- Rocking arm of an indoor robot, with a drive wheel ahead of its pivot and a castor behind.
- Datum: pivot centre. The pivot is a 12 mm shoulder bolt in flanged bushes, 16 mm outside, flanges 2 mm thick, with 25 mm between block and bolt head.
- Wheel axle: 120 ahead, 37.5 below; 16 mm with horizontal flats 14 apart. A cap with two M8 screws 32 mm apart closes round it from below.
- Shock absorber's fork: 8 mm pin in bushes 10 mm outside, 120 ahead, 5 below; 22.5 mm between its cheeks, with 1 mm bush flanges.
- Castor: upright M10 stem, 30 long, 63 behind; its seat is 24 below.
- Rubber buffer: 20 mm across, 170 ahead, top 11 below; stops the arm at 3 degrees of droop. Upward travel is 5 degrees.
- Loads: 208 N at the tyre, 44 mm outside the arm's middle; 250 N at the castor; 16 N m peak motor torque.
- Wet floors; 3,000 a year.

Bending is mild: 208 N x 120 mm = 25 N m at the pivot. The motor's peak thrust at the floor, 16 N m / 82.5 mm = 194 N, acts 120 mm below the pivot and adds up to 23 N m. Together these 48 N m make about 17 N/mm2 in the section through the pivot's bore. The tyre's load also twists the arm with 208 N x 44 mm = 9 N m. What sets the thickness is the joints in the arm's edges. A 10.5 mm hole for the castor stem leaves 4.75 mm on each side of a 20 mm arm, and with two bush flanges that fills 24 of the 25 mm on the bolt.

S355 plate is lasered to the outline and faced on both sides, since the bushes' flanges sit on these faces. The bores are reamed, and the lug and castor seat milled, so that wheel and castor stand true. Zinc plating follows.

A notch 16.2 wide and 6 deep takes half of the axle's flats; M8 threads 15 mm deep beside it hold the cap. The tail is 15 mm thick, which leaves 15 mm of stem for a lock nut. The nose lies 9.4 mm above the buffer, which is 3 degrees at 180 mm.

The model, in build123d:

```python
"""Swing arm, drawn from the side: x runs to the rear, y up and z through its thickness.

The origin is on the floor under the wheel's axle, so the pivot's centre is at x 120, y 120.
Names ending in _Y or _Z, and SHOCK_EYE, keep the robot's axes: its y is x here, and its z is y.
"""

from math import radians, sin, tan
from build123d import *

Y = Vector(0, 1, 0)
Z = Vector(0, 0, 1)
SIDES = (1, -1)  # behind and ahead of the axle
WHEEL_D = 165
AXLE_Z = WHEEL_D / 2
REAR_CASTOR_Y = 183
CASTOR_H = 96
CASTOR_HOLE = 10.5
THICK = 3
PLATE_TOP = CASTOR_H + THICK
PIVOT_Y, PIVOT_Z = 120, 120
DROOP = 3
AXLE_D = 16
AXLE_FLATS = 14
CLAMP_L = 54
CLAMP_GAP = 2
CLAMP_PITCH = 32
PIVOT_BUSH = (16, 22, 2)
ARM_T = 20
ARM_TAIL = 15
BUFFER_Y = -50
BUFFER_D = 20
BUFFER_H = 10
SHOCK_EYE = Vector(0, 0, 115)
FORK_BUSH = (10, 15, 1)
TAPPED_DEEP = 15
DRILLED_ON = 5


def at(point, axis=Z, x_dir=None):
    """A place whose z runs along axis."""
    return Plane(origin=Vector(point), x_dir=x_dir, z_dir=Vector(axis)).location


def outline(corners):
    """A face in XY through corners (x, y) or, rounded, (x, y, radius)."""
    spots, runs = [Vector(*c[:2]) for c in corners], []
    for k, c in enumerate(corners):
        p = spots[k]
        if len(c) < 3 or not c[2]:
            runs.append((p,))
            continue
        a, b = (spots[k - 1] - p).normalized(), (spots[(k + 1) % len(spots)] - p).normalized()
        half = radians(a.get_angle(b)) / 2
        runs.append((p + a * (c[2] / tan(half)), p + (a + b).normalized() * (c[2] / sin(half) - c[2]), p + b * (c[2] / tan(half))))
    edges = []
    for run, following in zip(runs, runs[1:] + runs[:1]):
        edges += [Edge.make_three_point_arc(*run)] if len(run) == 3 else []
        edges += [Edge.make_line(run[-1], following[0])] if (run[-1] - following[0]).length > 1e-6 else []
    face = Face(Wire(edges))
    return face if face.normal_at().Z > 0 else -face


def peg(point, axis, d, length, draft=0.0):
    """A round boss, pin or hole of diameter d at the point, widening along the axis by the draft angle."""
    plane = Plane(Vector(point), z_dir=axis)
    return Solid.make_cone(d / 2, d / 2 + length * tan(radians(draft)), length, plane) if draft else Solid.make_cylinder(d / 2, length, plane)


def holes(points, axis, d, depth):
    """Round holes that reach depth to either side of the points."""
    return [peg(Vector(p) - axis * depth, axis, d, 2 * depth) for p in points]


def tapped(point, axis, d, pitch, deep=TAPPED_DEEP):
    """A blind tapped hole that runs from the point along the axis."""
    core = round(d - pitch + 0.01, 1)
    profile = [(0, -1), (d / 2, -1), (d / 2, deep), (core / 2, deep), (core / 2, deep + DRILLED_ON - core * 0.3), (0, deep + DRILLED_ON)]
    return at(point, axis) * turned(profile)


def turned(profile):
    """A solid of revolution about z from corners (r, z)."""
    return Solid.revolve(Plane.XZ * outline(profile), 360, Axis.Z)


NOTCH_W, NOTCH_DEEP = AXLE_D + 0.2, (AXLE_FLATS - CLAMP_GAP) / 2
LUG_Z = AXLE_Z + CLAMP_GAP / 2
NOSE_Z = PLATE_TOP + BUFFER_H + round((PIVOT_Y - BUFFER_Y + BUFFER_D / 2) * sin(radians(DROOP)), 1)
CASTOR_SEAT = 40
ARM_BORES = [(PIVOT_Y, PIVOT_Z, PIVOT_BUSH[0]), (SHOCK_EYE.Y, SHOCK_EYE.Z, FORK_BUSH[0])]


def arm_outline():
    """From the side: a nose over the buffer, the shock absorber's eye over the axle's lug, the pivot's boss and the castor's seat."""
    tip, lug, boss, seat, tail = BUFFER_Y - 12, CLAMP_L / 2, 16, REAR_CASTOR_Y - CASTOR_SEAT / 2, REAR_CASTOR_Y + CASTOR_SEAT / 2
    return outline([(tip, NOSE_Z, 2), (-lug, NOSE_Z, 8), (-lug, LUG_Z), (lug, LUG_Z), (lug, LUG_Z + 5, 2), (PIVOT_Y - 20, PIVOT_Z - boss, 40), (seat, PIVOT_Z - boss, 5), (seat, CASTOR_H),
                    (tail, CASTOR_H), (tail, CASTOR_H + ARM_TAIL, 3), (seat + 4, CASTOR_H + ARM_TAIL, 6), (seat - 3, PIVOT_Z + 6, 10), (PIVOT_Y, PIVOT_Z + boss + 1, 40),
                    (lug - 5, SHOCK_EYE.Z - 3, 10), (8, NOSE_Z + 10, 12), (tip, NOSE_Z + 10, 4)])


with BuildPart() as arm:
    with BuildSketch():
        add(arm_outline())
        for y, z, d in ARM_BORES:
            with Locations((y, z)):
                Circle(d / 2, mode=Mode.SUBTRACT)
        with Locations((0, LUG_Z)):
            Rectangle(NOTCH_W, 2 * NOTCH_DEEP, mode=Mode.SUBTRACT)  # takes the flats of the motor's axle
    extrude(amount=ARM_T)
    chamfer(arm.edges().filter_by(GeomType.CIRCLE).filter_by(lambda e: e.is_closed), 0.5)
    add([tapped((s * CLAMP_PITCH / 2, LUG_Z, ARM_T / 2), Y, 8, 1.25) for s in SIDES], mode=Mode.SUBTRACT)
    add(holes([(REAR_CASTOR_Y, CASTOR_H, ARM_T / 2)], Y, CASTOR_HOLE, ARM_TAIL + 1), mode=Mode.SUBTRACT)

result = arm.part
```
